Pedestal of a table-mounted robot arm, 400 a year, for dry indoor use. Datum: shoulder axis on the table plane, x to the rear.

- Table: four M12 bolts with 24 mm washers at x −90 and 150, y ±97; two 10 mm dowels at x 30, y ±97.
- Shoulder unit: enters from above and rests at z 185. Body 138 mm, six M6 on a 150 mm circle, 5 mm dowel on that circle at 150°. Its 80 mm square motor reaches down to z 10.
- Two stop posts at x 145, y ±47, with 22 mm shanks 32 mm deep. An M5 set screw from the rear, at z 170, holds each. In a runaway each takes an estimated 30 kN sideways, 16 mm above the top.
- Cable gland M32 × 1.5 at x 137, y 0.
- Rear panel 140 × 150 mm at x 165, centred at z 90; equipment behind it is 121 × 115 mm, with a gap in its top from y −16 to 19, down to z 127.
- Inside of the rear wall: an earth lug on an M4 screw at y 40, z 22, and the cable harness's tie on an M4 screw at y 11, z 134.
- A 3 mm plate closes the underside.
- Loads: 304 N m about the axis; tilting, 160 N m by weight and up to 600 N m more at the lift's peak force.

The pedestal must be a hollow box round a motor, with openings on three sides. Milled from a 270 × 220 × 185 mm block it would start at 30 kg, so I sand cast it in A356 and machine the fits, threads, edges and seating faces.

The core comes out below. Walls are 8 mm, and the deck is 14 mm because the shoulder's screws and the gland thread into it. The rear window is 124 × 120 mm, enough for the equipment. A tongue for the harness's tie, 14 mm wide, hangs 23 mm into it and passes through the equipment's gap.

The deck is too thin for a 32 mm post seat. A block 21 mm deep hangs under each post and leaves 8 mm of metal round the shank. A 9 mm hole below lets a bent post be driven out. Whether the seat stays round at 30 kN is to be tested.

The foot spreads to 220 mm for the table bolts. It is milled flat from y 83.5 outward, so a 24 mm washer at y 97 clears the fillet.

CAD program (build123d, mm):

```python
"""Base."""

import math
from build123d import *

LEAD_IN = 0.5
PITCH = {3: 0.5, 4: 0.7, 5: 0.8, 6: 1, 8: 1.25, 12: 1.75}
TAP_DRILL = {3: 2.5, 4: 3.3, 5: 4.2, 6: 5, 8: 6.8, 12: 10.2}
THREAD_DEPTH = {3: 9, 4: 12, 5: 13, 6: 15, 8: 18, 12: 24}
DRILL_POINT, REAM_STOCK, REAM_RUN = 140, 0.2, 1.5
DOWEL_D = 5
DOWEL_DEPTH = 9
DOWEL_TIGHT = 4.98
BASE_FRONT, BASE_REAR, BASE_W, BASE_H, BASE_CHAMFER = -105, 165, 165, 185, 2
BASE_EDGE, RUN_OUT_Y, RUN_OUT_R = 1, 87, 3.5  # chamfer on the upright corners and round the foot, where it runs out short of the walls
FOOT_W, FOOT_T, FOOT_FILLET = 220, 15, 3
FOOT_SKIM, FOOT_SKIM_Y = 2, BASE_W / 2 + 1  # the foot is milled flat for M12 washers, into its cast fillet
WALL_Z = FOOT_T + FOOT_SKIM + FOOT_FILLET  # where the side walls leave that fillet
FOOT_HOLE_D, FOOT_DOWEL_D, FOOT_HOLE_Y, FOOT_HOLE_INSET = 13, 10, 97, 15
BASE_WALL, BASE_DECK, BASE_CORNER, BASE_FILLET, PAD_FILLET, PAD_FLANK = 8, 14, 8, 4, 2, 30
FLOOR_INSET, FLOOR_W, FLOOR_DEPTH, FLOOR_SCREW_X, FLOOR_SCREW_Y = 4, 170, 3.5, (-65, 30, 125), 79.5
WINDOW_W, WINDOW_H, PANEL_Z, PANEL_W, PANEL_H, REAR_BLIND_DEPTH = 124, 120, 90, 140, 150, 9
GLAND_X = 137
GLAND_THREAD = 32
POST_X = 145
POST_Y = 47
HOUSING_BODY = 138
HOUSING_PCD = 150
POCKET_R = 9
POST_SPIGOT = 22
POST_SEAT = 32
POST_PAD_R = 19
POST_PAD = 21
POST_KNOCK_D = 9
POST_SCREW_Z = 170
BASE_EARTH_AT = (40, -68)
EARTH_PAD = 2
EARTH_PAD_W = 18
BASE_TIE_AT = (11, 44)
TONGUE_W = 14
DOWN = (Align.CENTER, Align.CENTER, Align.MAX)
FLIP = Rot(180, 0, 0)


def polar(pcd, count, start=0):
    turns = [math.radians(start + k * 360 / count) for k in range(count)]
    return [(pcd / 2 * math.cos(a), pcd / 2 * math.sin(a)) for a in turns]


def both_sides(xs, y):
    return [(x, side * y) for x in xs for side in (-1, 1)]


def four(x, y):
    return both_sides((-x, x), y)


def on_top(points, z):
    """Places on a face that looks up."""
    return [Pos(x, y, z) for x, y in points]


def underneath(points, z):
    """Places on a face that looks down."""
    return [Pos(x, y, z) * FLIP for x, y in points]


FOOT_HOLES = both_sides((BASE_FRONT + FOOT_HOLE_INSET, BASE_REAR - FOOT_HOLE_INSET), FOOT_HOLE_Y)
FOOT_DOWELS = both_sides([(BASE_FRONT + BASE_REAR) / 2], FOOT_HOLE_Y)
FLOOR_SCREWS, POSTS = both_sides(FLOOR_SCREW_X, FLOOR_SCREW_Y), both_sides([POST_X], POST_Y)
HOUSING_SCREWS = polar(HOUSING_PCD, 6)
HOUSING_DOWEL = polar(HOUSING_PCD, 1, 150)
PANEL_SCREWS = four(PANEL_W / 2 - 10, PANEL_H / 2 - 7)
REAR_BLIND, REAR_THROUGH = [p for p in PANEL_SCREWS if p[1] > 0], [p for p in PANEL_SCREWS if p[1] < 0] + [BASE_EARTH_AT, BASE_TIE_AT]


def chamfered(corners):
    """The points of an outline whose corners (a, b, c) are chamfered by c."""
    points = []
    for k, (a, b, *cut) in enumerate(corners):
        for other in (corners[k - 1], corners[(k + 1) % len(corners)]) if cut else ():
            share = cut[0] / math.dist((a, b), other[:2])
            points.append((a + (other[0] - a) * share, b + (other[1] - b) * share))
        points += [] if cut else [(a, b)]
    return points


def half_section(corners):
    """The half section of a round piece, from corners (r, z) or (r, z, chamfer)."""
    return Face(Wire.make_polygon([(r, 0, z) for r, z in chamfered(corners)]))


def rounded(corners):
    """A flat outline from corners (x, y, radius)."""
    with BuildSketch() as outline:
        add(Face(Wire.make_polygon([c[:2] for c in corners])))
        for x, y, radius in corners:
            if radius:
                fillet(outline.vertices().sort_by_distance((x, y, 0))[0], radius)
    return outline.sketch


def oblong(front, rear, width, radius):
    """A rounded rectangle that lies along the x axis."""
    return Pos((front + rear) / 2, 0) * rounded([(x * (rear - front) / 2, y * width / 2, radius) for x, y in ((1, 1), (-1, 1), (-1, -1), (1, -1))])


def chamfered_rectangle(front, rear, low, high, size):
    return Face(Wire.make_polygon(chamfered([(front, low, size), (rear, low, size), (rear, high, size), (front, high, size)])))


def round_cut(corners):
    add(Solid.revolve(half_section(corners), 360, Axis.Z), mode=Mode.SUBTRACT)


def point_length(d):
    return d / 2 / math.tan(math.radians(DRILL_POINT / 2))


def plain_hole(d, depth):
    Cylinder(d / 2, depth, align=DOWN, mode=Mode.SUBTRACT)


def stepped_hole(d, depth, pilot, run):
    """A blind hole whose first drill ran further and left its point."""
    round_cut([(0, 0), (d / 2, 0), (d / 2, -depth), (pilot / 2, -depth), (pilot / 2, -depth - run), (0, -depth - run - point_length(pilot))])


def tapped_hole(size, depth=None):
    stepped_hole(size, depth or THREAD_DEPTH[size], TAP_DRILL[size], 2.5 * PITCH[size])


def dowel_hole(d=DOWEL_TIGHT, depth=DOWEL_DEPTH):
    stepped_hole(d, depth, DOWEL_D - REAM_STOCK, REAM_RUN)


def seat(d, depth):
    """An H7 bore with its lead-in."""
    round_cut([(0, 0), (d / 2 + LEAD_IN, 0), (d / 2, -LEAD_IN), (d / 2, -depth), (0, -depth)])


def base_room(stock=0):
    """The cored inside of the base, open below, with blocks under the stops and a pad for the earth lug"""
    with BuildPart() as room:
        extrude(oblong(BASE_FRONT + BASE_WALL, BASE_REAR - BASE_WALL, BASE_W - 2 * BASE_WALL, BASE_CORNER), BASE_H - BASE_DECK)
        fillet(room.edges().group_by(Axis.Z)[-1], BASE_FILLET)
        with BuildSketch(Plane.XY.offset(BASE_H - BASE_DECK)):
            with Locations(both_sides([BASE_REAR], BASE_W / 2)):
                RectangleRounded(2 * (BASE_REAR - POST_X + POST_PAD_R), BASE_W - 2 * (POST_Y - POST_PAD_R), POST_PAD_R)
        extrude(amount=-POST_PAD, mode=Mode.SUBTRACT)
        fillet(room.edges(Select.NEW), PAD_FILLET)
        with BuildSketch(Pos(BASE_REAR - BASE_WALL, BASE_EARTH_AT[0])):
            Trapezoid(EARTH_PAD_W + 2 * EARTH_PAD / math.tan(math.radians(PAD_FLANK)), EARTH_PAD + stock, PAD_FLANK, rotation=90, align=(Align.CENTER, Align.MIN))
        extrude(amount=PANEL_Z - WINDOW_H / 2, mode=Mode.SUBTRACT)
    return room.part


def base_section():
    with BuildSketch() as section:
        Rectangle(BASE_W, BASE_H, align=(Align.CENTER, Align.MIN))
        Rectangle(FOOT_W, FOOT_T + FOOT_SKIM, align=(Align.CENTER, Align.MIN))
        fillet([v for v in section.vertices() if abs(v.Y - FOOT_T - FOOT_SKIM) < 0.01 and abs(v.X) < FOOT_W / 2 - 1], FOOT_FILLET)
        with Locations([(side * FOOT_W / 2, FOOT_T) for side in (-1, 1)]):
            Rectangle(FOOT_W - 2 * FOOT_SKIM_Y, FOOT_SKIM + FOOT_FILLET, align=(Align.CENTER, Align.MIN), mode=Mode.SUBTRACT)
        chamfer([v for v in section.vertices() if abs(v.X) > FOOT_W / 2 - 0.01], BASE_EDGE)
    return section.sketch


def floor_outline(gap=0):
    return oblong(BASE_FRONT + FLOOR_INSET + gap, BASE_REAR - FLOOR_INSET - gap, FLOOR_W - 2 * gap, POCKET_R - gap)


REAR_FACE = Plane.YZ.offset(BASE_REAR).shift_origin((BASE_REAR, 0, PANEL_Z))


def base_window():
    """The opening behind the rear panel. A tongue hangs into it and carries the harness's tie."""
    half, top, (x, y), r = WINDOW_W / 2, WINDOW_H / 2, BASE_TIE_AT, TONGUE_W / 2
    tongue = [(x + r, top, BASE_FILLET), (x + r, y - r, BASE_FILLET), (x - r, y - r, BASE_FILLET), (x - r, top, BASE_FILLET)]
    return rounded([(-half, -top, BASE_CORNER), (half, -top, BASE_CORNER), (half, top, BASE_CORNER), *tongue, (-half, top, BASE_CORNER)])


def post_screw_places(x):
    return [Pos(x, y, POST_SCREW_Z) * Rot(0, 90, 0) for _, y in POSTS]


with BuildPart() as base:
    extrude(Plane.YZ.offset(BASE_FRONT) * base_section(), BASE_REAR - BASE_FRONT)
    chamfer(base.edges().group_by(Axis.Z)[-1], BASE_CHAMFER)
    extrude(Plane.XZ * chamfered_rectangle(BASE_FRONT, BASE_REAR, 0, BASE_H, BASE_EDGE), FOOT_W, both=True, mode=Mode.INTERSECT)
    with BuildSketch():
        with Locations(both_sides((BASE_FRONT, BASE_REAR), FOOT_W / 2)):
            RegularPolygon(BASE_EDGE, 4)
    with BuildSketch(Plane.XY.offset(WALL_Z)):
        with Locations(both_sides((BASE_FRONT, BASE_REAR), BASE_W / 2)):
            RegularPolygon(BASE_EDGE, 4)
    extrude(amount=BASE_H, mode=Mode.SUBTRACT)
    with BuildSketch(Plane.XY.offset(FOOT_T)):
        with Locations(both_sides((BASE_FRONT + BASE_EDGE - RUN_OUT_R, BASE_REAR - BASE_EDGE + RUN_OUT_R), FOOT_W / 2)):
            SlotCenterToCenter(FOOT_W - 2 * RUN_OUT_Y, 2 * RUN_OUT_R, rotation=90)
    extrude(amount=-2 * BASE_EDGE, taper=45, mode=Mode.SUBTRACT)
    add(base_room(), mode=Mode.SUBTRACT)
    extrude(floor_outline(), FLOOR_DEPTH, mode=Mode.SUBTRACT)
    with Locations(underneath(FLOOR_SCREWS, FLOOR_DEPTH)):
        tapped_hole(3)
    extrude(REAR_FACE * base_window(), -2 * BASE_WALL, mode=Mode.SUBTRACT)
    with Locations([REAR_FACE.location * place for place in on_top(REAR_THROUGH, 0)]):
        plain_hole(4, BASE_WALL + EARTH_PAD)
    with Locations([REAR_FACE.location * place for place in on_top(REAR_BLIND, 0)]):
        tapped_hole(4, REAR_BLIND_DEPTH)
    with Locations((0, 0, BASE_H)):
        seat(HOUSING_BODY, BASE_DECK)
    for size, points in ((6, HOUSING_SCREWS), (GLAND_THREAD, [(GLAND_X, 0)])):
        with Locations(on_top(points, BASE_H)):
            plain_hole(size, BASE_DECK + 2)
    with Locations(on_top(POSTS, BASE_H)):
        seat(POST_SPIGOT, POST_SEAT)
        plain_hole(POST_KNOCK_D, BASE_DECK + POST_PAD)
    with Locations(post_screw_places(BASE_REAR)):
        plain_hole(5, BASE_REAR - POST_X)
    with Locations(on_top(HOUSING_DOWEL, BASE_H)):
        dowel_hole()
    for d, points in ((FOOT_HOLE_D, FOOT_HOLES), (FOOT_DOWEL_D, FOOT_DOWELS)):
        with Locations(on_top(points, FOOT_T)):
            plain_hole(d, FOOT_T)

result = base.part
```
